This open box is the drawer body of a protein transfer instrument and holds a wet stack on a plate electrode. From a point under its middle, y to the rear and z up: bay grooves span z 7.9 to 12.4 between rails at x = ±76 and walls at ±79; the electrode (128 x 169 x 0.8 mm, face at z 7.5, 16 mm tab behind to y 91.5) is sealed by rubber moulded over its edge; a lid with a 144 x 180 mm skirt and a flange, its underside at z 41.5 and its ends at y -93.5 and 96.5, must fit one way round; four pegs, 12 x 4 mm, at y = ±42 with tops at z 30.1, lift with 10 N each. Contact pins enter from behind at x = ±4.5 and ±22, z 23, the outer two to meet 12 mm tabs on a second electrode, which the lid carries; 8 x 3 mm magnets end at y 100.5, x = ±50, z 23; a front panel screws on at x = ±50, z 32; a 13 mm wide sensor at x = 18 slides in from behind to z 4.5. It meets buffer, alcohol and 80 °C; 3,000 a year.

Hot buffer and 3,000 pieces a year point to injection moulding in a hydrolysis-stabilised PBT with 30% glass.

Walls and floor are 3 mm. The floor has a bed 0.8 mm deep, so the electrode lies flush, with 1 mm of room to grow. Six 3 mm holes let the rubber key through. Ribs 1.5 mm thick stiffen the underside and leave a 21 mm lane for the sensor.

Slides form the outside features. Ridges 4 mm high run in the 4.5 mm grooves, with pointed ends to find them. The peg slots are 14 mm wide, and 11 mm of wall above each takes the 10 N. Three windows at the rear face the pins.

The rim lies at z 41.2, but the front wall rises to z 44, so a reversed lid won't seat. A chamfer inside the rim leads the lid in. Shallow sockets locate the front panel's bosses.

CAD program (FreeCAD, mm):

```python
"""Tray."""

import math
import FreeCAD as App
import Part
from FreeCAD import Vector

WALL = 3
DRAFT = 1
LEAST_DRAFT = 0.6
SIDE_X = 79
PINS_X = (-22, -4.5, 4.5, 22)
CONTACT_Z = 23
MAGNET_X = 50
TRAY_W, TRAY_L, TRAY_R, TRAY_BOTTOM, TRAY_FLOOR, TRAY_RIM, TOP_Z = 151, 193, 6, 1.5, 7.5, 41.2, 44
RIDGE_Z, RIDGE_H, MAGNET_D, MAGNET_Y, FRONT_SCREWS, SOCKET_Y = 8, 4, 8, 100.5, [(-50, 32), (50, 32)], TRAY_L / 2 - 0.9
PLATE_W = 128
PLATE_L = 169
PLATE_T = 0.8
PLATE_R = 5
TAB_Y = 91.5
ANODE_TABS, CATHODE_TABS = ([0], 16, 21.3), ([PINS_X[0], PINS_X[3]], 12, 19)  # places, width, height
PLATE_PLAY = 1
LEAD_IN = (1.5, 3)
KEY_D = 3
STUDS = [(x, y) for x in (-67.5, 67.5) for y in (-80, 0, 80)]
RACK_Z = 26.1
RACK_T = 4
PEG_Y = 42
PEG_W = 12
LEAF_X = 18
LEAF_W = 13


def rounded(width, length, radius, z=0):
    """The outline of a rectangle with round corners, centred on the z axis."""
    x, y, r, up = width / 2 - radius, length / 2 - radius, radius, Vector(0, 0, 1)
    return Part.Wire([
        Part.makeCircle(r, Vector(x, y, z), up, 0, 90),
        Part.makeLine(Vector(x, y + r, z), Vector(-x, y + r, z)),
        Part.makeCircle(r, Vector(-x, y, z), up, 90, 180),
        Part.makeLine(Vector(-x - r, y, z), Vector(-x - r, -y, z)),
        Part.makeCircle(r, Vector(-x, -y, z), up, 180, 270),
        Part.makeLine(Vector(-x, -y - r, z), Vector(x, -y - r, z)),
        Part.makeCircle(r, Vector(x, -y, z), up, 270, 360),
        Part.makeLine(Vector(x + r, -y, z), Vector(x + r, y, z)),
    ])


def prism(width, length, z0, z1, radius, draft):
    """A drafted block, width x length at z0, that narrows toward z1."""
    inset = abs(z1 - z0) * math.tan(math.radians(draft))
    return Part.makeLoft([
        rounded(width, length, radius, z0),
        rounded(width - 2 * inset, length - 2 * inset, radius - inset, z1),
    ], True, True)


def peg(d, base, tip, draft=DRAFT):
    """A drafted boss or core pin that stands on the point base and is d across at its tip."""
    axis = tip - base
    h = axis.Length
    if draft:
        return Part.makeCone(d / 2 + h * math.tan(math.radians(draft)), d / 2, h, base, axis)
    return Part.makeCylinder(d / 2, h, base, axis)


def tray_room():
    """The tray's inside, with the chamfer that leads the lid in; on the higher front wall this starts higher."""
    less, slope = 2 * WALL - 2 * (TOP_Z - TRAY_FLOOR) * math.tan(math.radians(LEAST_DRAFT)), LEAD_IN[0] / LEAD_IN[1]
    step = (TOP_Z - TRAY_RIM) * slope
    wider = LEAD_IN[0] + step
    room = prism(TRAY_W - less, TRAY_L - less, TOP_Z, TRAY_FLOOR, 4, LEAST_DRAFT)
    lead_in = prism(TRAY_W - less + 2 * wider, TRAY_L - less + 2 * wider - step, TOP_Z, TOP_Z - 8, 4 + wider, math.degrees(math.atan(slope)))
    return room.fuse(lead_in.translated(Vector(0, step / 2, 0))).removeSplitter()


def bed(places, width):
    """The recess in which an electrode lies, free to grow with the heat."""
    outline = rounded(PLATE_W + 2 * PLATE_PLAY, PLATE_L + 2 * PLATE_PLAY, PLATE_R + PLATE_PLAY)
    recess = Part.Face(outline).extrude(Vector(0, 0, PLATE_T))
    for x in places:
        recess = recess.fuse(Part.makeBox(width + 2 * PLATE_PLAY, TAB_Y + PLATE_PLAY, PLATE_T, Vector(x - width / 2 - PLATE_PLAY, 0, 0)))
    return recess.removeSplitter()


def ridges():
    """The tray's guide ridges, their noses pointed both ways to find the grooves."""
    x, tip, y, nose = TRAY_W / 2, SIDE_X - 0.4, TRAY_L / 2 - TRAY_R - 0.5, 7
    points = [Vector(x, -y, RIDGE_Z), Vector(tip, 3 - y, RIDGE_Z), Vector(tip, y - nose, RIDGE_Z), Vector(x, y, RIDGE_Z)]
    ridge = Part.Face(Part.makePolygon(points + points[:1])).extrude(Vector(0, 0, RIDGE_H))
    middle = RIDGE_Z + RIDGE_H / 2
    for s in (-1, 1):
        points = [Vector(0, y - nose, middle + s * RIDGE_H / 2), Vector(0, y, middle + s * 0.6), Vector(0, y, middle + s * RIDGE_H / 2)]
        ridge = ridge.cut(Part.Face(Part.makePolygon(points + points[:1])).extrude(Vector(SIDE_X, 0, 0)))
    return ridge.fuse(ridge.mirror(Vector(0, 0, 0), Vector(1, 0, 0)))


inside_w, inside_l = TRAY_W - 2 * WALL, TRAY_L - 2 * WALL
tray = Part.Face(rounded(TRAY_W, TRAY_L, TRAY_R, TRAY_BOTTOM)).extrude(Vector(0, 0, TOP_Z - TRAY_BOTTOM))
# the front wall stands higher and keys the lid
tray = tray.cut(Part.makeBox(TRAY_W, TRAY_L + 6.6, 5, Vector(-TRAY_W / 2, 6 - (TRAY_L + 6.6) / 2, TRAY_RIM)))
tray = tray.cut(tray_room())

# ribbed underside
depth = TRAY_FLOOR - WALL - TRAY_BOTTOM
pockets = Part.Face(rounded(inside_w + 1, inside_l + 1, 3.5, TRAY_BOTTOM)).extrude(Vector(0, 0, depth))
for y in (-48, -16, 16, 48):
    pockets = pockets.cut(Part.makeBox(TRAY_W, 1.5, depth, Vector(-TRAY_W / 2, y - 0.75, TRAY_BOTTOM)))
for x in (-36, 0, 36):
    pockets = pockets.cut(Part.makeBox(1.5, TRAY_L, depth, Vector(x - 0.75, -TRAY_L / 2, TRAY_BOTTOM)))
tray = tray.cut(pockets)
# the sensor leaf's way
tray = tray.cut(Part.makeBox(LEAF_W + 8, TRAY_L / 2, depth, Vector(LEAF_X - (LEAF_W + 8) / 2, 0, TRAY_BOTTOM)))

tray = tray.cut(bed(*ANODE_TABS[:2]).translated(Vector(0, 0, TRAY_FLOOR - PLATE_T)))
for x, y in STUDS:
    tray = tray.cut(peg(KEY_D, Vector(x, y, TRAY_FLOOR - WALL), Vector(x, y, TRAY_FLOOR), 0))
tray = tray.fuse(ridges()).removeSplitter()
for s in (-1, 1):
    corner = Vector(-TRAY_W / 2, s * PEG_Y - (PEG_W + 2) / 2, RACK_Z + RACK_T + 0.05 - (RACK_T + 1.2))
    tray = tray.cut(Part.makeBox(TRAY_W, PEG_W + 2, RACK_T + 1.2, corner))

# windows before the three contact tabs
for places, width, _ in (ANODE_TABS, CATHODE_TABS):
    for x in places:
        window = Part.Face(rounded(width, 10, 2)).extrude(Vector(0, 0, WALL))
        window.Placement = App.Placement(Vector(x, TRAY_L / 2, CONTACT_Z), App.Rotation(Vector(1, 0, 0), 90))
        tray = tray.cut(window)

for x in (-MAGNET_X, MAGNET_X):
    tray = tray.fuse(peg(MAGNET_D + 4, Vector(x, TRAY_L / 2, CONTACT_Z), Vector(x, MAGNET_Y, CONTACT_Z)))
    tray = tray.cut(peg(MAGNET_D + 0.25, Vector(x, MAGNET_Y, CONTACT_Z), Vector(x, MAGNET_Y - 3, CONTACT_Z), 0))
for x, z in FRONT_SCREWS:
    front = Vector(x, -TRAY_L / 2, z)
    tray = tray.cut(peg(8.1, front, Vector(x, -SOCKET_Y, z)))  # sockets locate the front's bosses
    tray = tray.cut(peg(3.4, front, Vector(x, -inside_l / 2, z), 0))

result = tray.removeSplitter()
Part.show(result)
```
